Each pole of a battery module needs a live link from two outside bolts, through the steel front panel, to one cable inside.

Datum: panel face, midway between the outside bolts; mm.

- Outside: two brass bushes, 21.5 apart side by side, axes square to the panel. Each has a 12 shoulder standing 1.5 in front of the face, and a spigot 8.95 in diameter and 3 long behind it. They must be joined for good, with low resistance.
- Inside: an M6 ring lug lies level, 10.5 below the bolt axes, its hole 38 behind the face. Its bolt can be turned only from above.
- The panel opening is 44 wide, from 16 below the axes to 11.5 above. Plastic at least 2 thick will be moulded round this part there.
- Current: 100 A to the cable inside; the same again may pass from bush to bush.
- 6,000 a year.

The bushes face forward and the lug lies level, so the conductor is a copper angle with one bend at a 3 mm inside radius. Copper 3 mm thick matches the spigots.

It is 39 mm wide, which leaves 2.5 mm at each side of the panel opening for plastic and play. The full section is 117 mm², so 100 A gives 0.85 A/mm²; across the nut's hole it is still 91 mm², or 1.1 A/mm².

The two 9 mm holes give the spigots 0.05 mm of room for silver braze. They start only 3 mm from the bend, so they are finished after bending to stay round.

The tail runs to 48 mm behind the face. An 8.7 mm hole at 38 mm takes a pressed-in M6 nut, since nobody can hold a loose one below, and 10 mm of copper remains from its centre to the end. The tail's corners are rounded to 8 mm. At 6,000 a year a progressive die pays.

The part in CadQuery (millimetres):

```python
"""Terminal conductor. An angle of copper that carries both bushes, and whose tail reaches into the case.
The origin is the brief's datum; Z points forward out of the panel, and Y points up."""

import cadquery as cq

CLINCH = {3: (4.2, 6.3, 1.5), 4: (5.4, 7.9, 2), 6: (8.7, 11, 4)}  # shank, body, height
BOLT_X = 10.75
COPPER, CONDUCTOR_W, PAD_EDGE, TAIL_Y, TAIL_END, TAIL_BOLT, TAIL_R = 3, 39, 9, -12, 48, 38, 8
SPIGOT = 9
SIDES = (-1, 1)

half = COPPER / 2
inner, outer = (TAIL_Y + half, -half), (TAIL_Y - half, half)

conductor = (
    cq.Workplane("YZ")
    .polyline([
        (PAD_EDGE, half),
        outer,
        (TAIL_Y - half, -TAIL_END),
        (TAIL_Y + half, -TAIL_END),
        inner,
        (PAD_EDGE, -half),
    ])
    .close()
    .extrude(CONDUCTOR_W / 2, both=True)
)
conductor = conductor.edges("|X").edges(cq.selectors.NearestToPointSelector((0, *inner))).fillet(COPPER)
conductor = conductor.edges("|X").edges(cq.selectors.NearestToPointSelector((0, *outer))).fillet(2 * COPPER)
conductor = conductor.edges("|Y and <Z").fillet(TAIL_R)

conductor = (
    conductor
    .faces(">Z").workplane(origin=(0, 0, 0))
    .pushPoints([(s * BOLT_X, 0) for s in SIDES])
    .hole(SPIGOT, COPPER)
    .faces("<Y").workplane(origin=(0, 0, -TAIL_BOLT))
    .hole(CLINCH[6][0], COPPER)
)

result = conductor
```
